- Closes the hatch under a 1.45 kg camera and takes the tripod or ceiling screw: 1/4-20 UNC to ISO 1222, up to 5.5 mm long, with a locating pin 14 mm to one side.
- Datum: pan axis, z above the table, y forward.
- Hatch: 64.6 × 56.6 mm, corners 6.3 mm, in a sheet whose underside is z = 2.
- Circuit board: underside z = 7.4, with 3.2 mm holes at (±26, ±22) under M3-threaded chassis posts, and a 13 mm hole at (0, −16) for the tripod screw's seat.
- Above the board, a flag turns at 22.2 mm radius and a wheel at z = 15.
- Cable plugs and spare cable hang under the board from y = −9 forward.
- Worst load: 250 N pull on the tripod screw, from a 3 N m twist on a plate bearing 12 mm away, at the casting's rear edge.
- 20,000 a year.

The load must pass from one thread to four posts, with a hollow for cables beside it. That suits a die casting in A380 aluminium, drilled and tapped afterwards, then painted.

Behind the hollow I leave a solid beam 5 mm thick and 18.5 mm wide between the rear screws. At the thread 12.1 mm of width remains, so bending is 250 × 52/4 ÷ (12.1 × 5²/6) = 64 MPa. The hollow's 1.8 mm floor carried across instead would see about 500 MPa, beyond the alloy's yield of some 160.

The thread is blind and 6.5 mm deep, so no screw reaches the electronics. Its 11 mm boss passes the board with 1 mm all round and ends at z = 13.5, inside the flag's circle and below the wheel.

Columns round the screws meet the board's underside. The outer face lies 0.3 mm below the sheet, so a tripod plate presses on the casting. Its rear edge is only 28 − 16 = 12 mm behind the thread, and that short lever sets the worst pull. Screw heads are sunk 2.9 mm.

CAD program (CadQuery, mm):

```python
"""Tripod socket. Built round the pan axis. Four screws through the board lead the tripod's load into the chassis; the boss stands on a solid beam between the rear two."""

import math

import cadquery as cq

WALL = 2
BOARD_T = 1.6
M3_CLEAR = 3.4
HATCH = (64, 56)
HATCH_R = 6
HATCH_SCREWS = (26, 22)
TRAY_Z, TRAY_T, TRAY_H, TRAY_BEAM_Y, TRAY_SINK = 1.7, 1.8, 5, -9.5, 2.9  # the tripod socket is a cast tray that shuts the hatch
TRIPOD_THREAD = 6.35
TRIPOD_DEPTH = 6.5
TRIPOD_PIN = (14, 5, 3.5)
TRIPOD_Y, TRIPOD_BOSS, TRIPOD_TOP_Z, TRIPOD_DRILL, TRIPOD_DRILL_DEPTH = -16, 11, 13.5, 5.1, 8.6  # blind, and inside the ring that the pan flag sweeps
BOARD_TOP_Z = 9
BOARD_Z = BOARD_TOP_Z - BOARD_T


def four(x, y):
    return [(x, y), (-x, y), (-x, -y), (x, -y)]


def cones(points, z, bottom_r, top_r, height):
    cone = cq.Solid.makeCone(bottom_r, top_r, height)
    return cq.Workplane("XY", origin=(0, 0, z)).pushPoints(points).eachpoint(lambda loc: cone.moved(loc), True)


rim_z, (pin_x, pin_d, pin_depth), screws = TRAY_Z + TRAY_H, TRIPOD_PIN, four(*HATCH_SCREWS)
floor_z = TRAY_Z + TRAY_T

tray = (
    cq.Workplane("XY", origin=(0, 0, TRAY_Z))
    .rect(HATCH[0] - 2 * HATCH_R, HATCH[1] - 2 * HATCH_R)
    .offset2D(HATCH_R)
    .extrude(TRAY_H, taper=2.5)
)

# for ties, plugs and spare harness
room_x, room_y, room_r = HATCH[0] / 2 - WALL, HATCH[1] / 2 - WALL, HATCH_R - WALL
screw_x, screw_y = HATCH_SCREWS
post_r, blend_r = 5.2, 1.5
# the blends touch the walls at reach from the screw, and the post at (near, far)
reach = math.sqrt((post_r + blend_r) ** 2 - (room_r - blend_r) ** 2)
near = (room_r - blend_r) * post_r / (post_r + blend_r)
far = reach * post_r / (post_r + blend_r)
room = (
    cq.Workplane("XY", origin=(0, 0, rim_z))
    .moveTo(room_r - room_x, TRAY_BEAM_Y)
    .lineTo(room_x - room_r, TRAY_BEAM_Y)
    .tangentArcPoint((room_x, TRAY_BEAM_Y + room_r), relative=False)
    .lineTo(room_x, screw_y - reach)
    .tangentArcPoint((screw_x + near, screw_y - far), relative=False)
    .tangentArcPoint((screw_x - far, screw_y + near), relative=False)
    .tangentArcPoint((screw_x - reach, room_y), relative=False)
    .lineTo(reach - screw_x, room_y)
    .tangentArcPoint((far - screw_x, screw_y + near), relative=False)
    .tangentArcPoint((-screw_x - near, screw_y - far), relative=False)
    .tangentArcPoint((-room_x, screw_y - reach), relative=False)
    .lineTo(-room_x, TRAY_BEAM_Y + room_r)
    .tangentArcPoint((room_r - room_x, TRAY_BEAM_Y), relative=False)
    .close()
    .extrude(TRAY_T - TRAY_H, taper=5.5)
)
tray = tray.cut(room)

tray = tray.union(cones([(0, TRIPOD_Y)], rim_z, TRIPOD_BOSS / 2, TRIPOD_BOSS / 2 - 0.3, TRIPOD_TOP_Z - rim_z))

# the edge of the room's floor and the foot of the boss
floor_edges = cq.selectors.BoxSelector((-32, -28, floor_z - 0.1), (32, 28, floor_z + 0.1))
boss_foot = cq.selectors.BoxSelector((-1, TRIPOD_Y - 1, rim_z - 0.1), (1, TRIPOD_Y + 1, rim_z + 0.1))
tray = tray.edges(floor_edges + boss_foot).fillet(0.8)

tray = (
    tray.union(cones(screws, rim_z, 4.2, 4, BOARD_Z - rim_z))
    .cut(cones(screws, TRAY_Z, 3.3, 3, TRAY_SINK))
    .cut(cones(screws, TRAY_Z, M3_CLEAR / 2 + 0.55, M3_CLEAR / 2 - 0.05, BOARD_Z - TRAY_Z))
    .cut(cones([(pin_x, TRIPOD_Y)], TRAY_Z, pin_d / 2 + 0.2, pin_d / 2 - 0.15, pin_depth))
)

socket = cq.Workplane("XY", origin=(0, TRIPOD_Y, TRAY_Z))
tray = tray.cut(socket.circle(TRIPOD_THREAD / 2).extrude(TRIPOD_DEPTH))
tray = tray.cut(socket.circle(TRIPOD_DRILL / 2).extrude(TRIPOD_DRILL_DEPTH))

result = tray
```
